Make the fixed iron of a holding brake that closes by springs and opens when its coil is fed. Its back sits in a 60.06 mm pilot, on a plate with three M3 screw holes on a 54 mm circle at 0°, 120° and 240°, all angles being counted anticlockwise as seen from the plate; the opposite face, 14.5 mm away, attracts a 60 mm armature across 0.2 mm. It holds a ring coil of 34.3 × 47.7 × 10.5 mm, whose two 1.1 mm wires leave in a 3.2 mm sleeve toward the plate's window, which is 14 mm wide and lies 17 to 34 mm from the axis at 90°, and six springs of 4 mm diameter and 2.8 N/mm, 14.1 mm long when free, which must give 65 N together with the brake closed. Three 5 mm spacers, 7 mm long, with M3 screws stand on the 54 mm circle at 60°, 180° and 300°; they carry an end plate, and between it and the iron lie the armature, 2.8 mm thick, and a friction disc of 3 mm. A 16 mm shaft turns in the middle, and a connector at 150° comes within 28.2 mm of the axis. The armature must drop off when the current is cut. Volume: 20,000 a year.

The body has to carry magnetic flux, and its shape is nearly all ring slots and holes along one axis. Pressed and sintered iron gives the outline and the coil's slot without cutting; the pole faces are then ground, and the pockets and threads drilled.

The coil's slot runs from 34 to 48 mm, 11 mm deep, with 3.5 mm of iron behind it. A 3.2 mm hole, 20.2 mm up from the axis and 3.4 mm to the side, lets the wires out into the plate's window.

Spring pockets 10 mm deep leave the springs 10.2 mm long when the brake is closed: 6 × 2.8 × 3.9 = 65 N. On a 26 mm circle, the 4.3 mm pockets have 1.85 mm of iron on both sides.

The inner pole lies 0.05 mm behind the outer one. The armature never touches it, so remanence can't hold it.

Spacer seats 1 mm deep fix the gap, 7 − 1 − 2.8 − 3 = 0.2 mm, and take the torque; they leave only 0.45 mm of rim to each side. A flat at 27.6 mm from the axis clears the connector by 0.6 mm. The 18 mm bore clears the shaft by 1 mm.

The model, in CadQuery:

```python
"""Brake body. The outer pole's face, which stops the armature, lies on z = 0, the back at BRAKE_L."""

import math
import cadquery as cq

SIDE = 80
HALF = SIDE / 2
M3_CORE = 2.5
POINT = 1 / math.tan(math.radians(59)) / 2  # height of a 118 degree drill point, per diameter
HEADER = (5, 13.2, 9)
HEADER_R = 30.7
HEADER_ANGLE = 150
HEADER_PLAY = 0.6
BRAKE_D, BRAKE_BORE, BRAKE_L = 60, 18, 14.5
BRAKE_FLAT = HEADER_R - HEADER[0] / 2 - HEADER_PLAY  # lets the header past
COIL_SLOT_ID = 34
COIL_SLOT_D = 48
COIL_SLOT_L = 11
COIL_LEAD_AT = (-3.4, 20.2)
COIL_LEAD_D = 3.2
BRAKE_PCD, BRAKE_MOUNT_ANGLE, SPACER_ANGLE, BRAKE_THREAD_L, BRAKE_CORE_L = 54, 0, 60, 6.5, 8
SPRING_PCD, SPRING_COUNT, POCKET_D, POCKET_L = 26, 6, 4.3, 10
RESIDUAL_GAP = 0.05  # the inner pole lies so far behind the outer one, so that the armature drops off when the current is cut
SPACER_SEAT_D = 5.1
SPACER_SEAT = 1


def polar(radius, angle):
    return radius * math.cos(math.radians(angle)), radius * math.sin(math.radians(angle))


def circle_of(pcd, count, angle):
    return [polar(pcd / 2, angle + 360 * k / count) for k in range(count)]


def blind_hole(d, depth, core, core_depth):
    """Half section of a tapped blind hole that goes down from z = 0."""
    return [(0, 0), (d / 2, 0), (d / 2, -depth), (core / 2, -depth), (core / 2, -core_depth), (0, -core_depth - POINT * core)]


def tapped(*sizes):
    return cq.Workplane("XZ").polyline(blind_hole(*sizes)).close().revolve(360, (0, 0, 0), (0, 1, 0))


BRAKE_MOUNTS = circle_of(BRAKE_PCD, 3, BRAKE_MOUNT_ANGLE)
SPACERS = circle_of(BRAKE_PCD, 3, SPACER_ANGLE)
SPRINGS = circle_of(SPRING_PCD, SPRING_COUNT, 0)

flat = (
    cq.Workplane("XY")
    .box(HALF, BRAKE_D, BRAKE_L, centered=(False, True, False))
    .translate((BRAKE_FLAT, 0, 0))
    .rotate((0, 0, 0), (0, 0, 1), HEADER_ANGLE)
)

body = (
    cq.Workplane("XY")
    .circle(BRAKE_D / 2)
    .extrude(BRAKE_L)
    .cut(flat)
    .edges("|Z")
    .filter(lambda e: e.Center().x < 0)
    .fillet(3)
)

body = (
    body.pushPoints([(0, 0)])
    .circle(BRAKE_BORE / 2)
    .cutBlind(BRAKE_L)
    .pushPoints([(0, 0)])
    .circle(COIL_SLOT_D / 2)
    .circle(COIL_SLOT_ID / 2)
    .cutBlind(COIL_SLOT_L)
    .pushPoints([(0, 0)])
    .circle(COIL_SLOT_ID / 2)
    .cutBlind(RESIDUAL_GAP)
    .pushPoints(SPACERS)
    .circle(SPACER_SEAT_D / 2)
    .cutBlind(SPACER_SEAT)
    .pushPoints(SPRINGS)
    .circle(POCKET_D / 2)
    .cutBlind(POCKET_L)
    .pushPoints([COIL_LEAD_AT])
    .circle(COIL_LEAD_D / 2)
    .cutBlind(BRAKE_L)
)

thread = tapped(3, BRAKE_THREAD_L, M3_CORE, BRAKE_CORE_L)
for x, y in BRAKE_MOUNTS:
    body = body.cut(thread.translate((x, y, BRAKE_L)))
for x, y in SPACERS:
    body = body.cut(thread.rotate((0, 0, 0), (1, 0, 0), 180).translate((x, y, 0)))

result = body
```
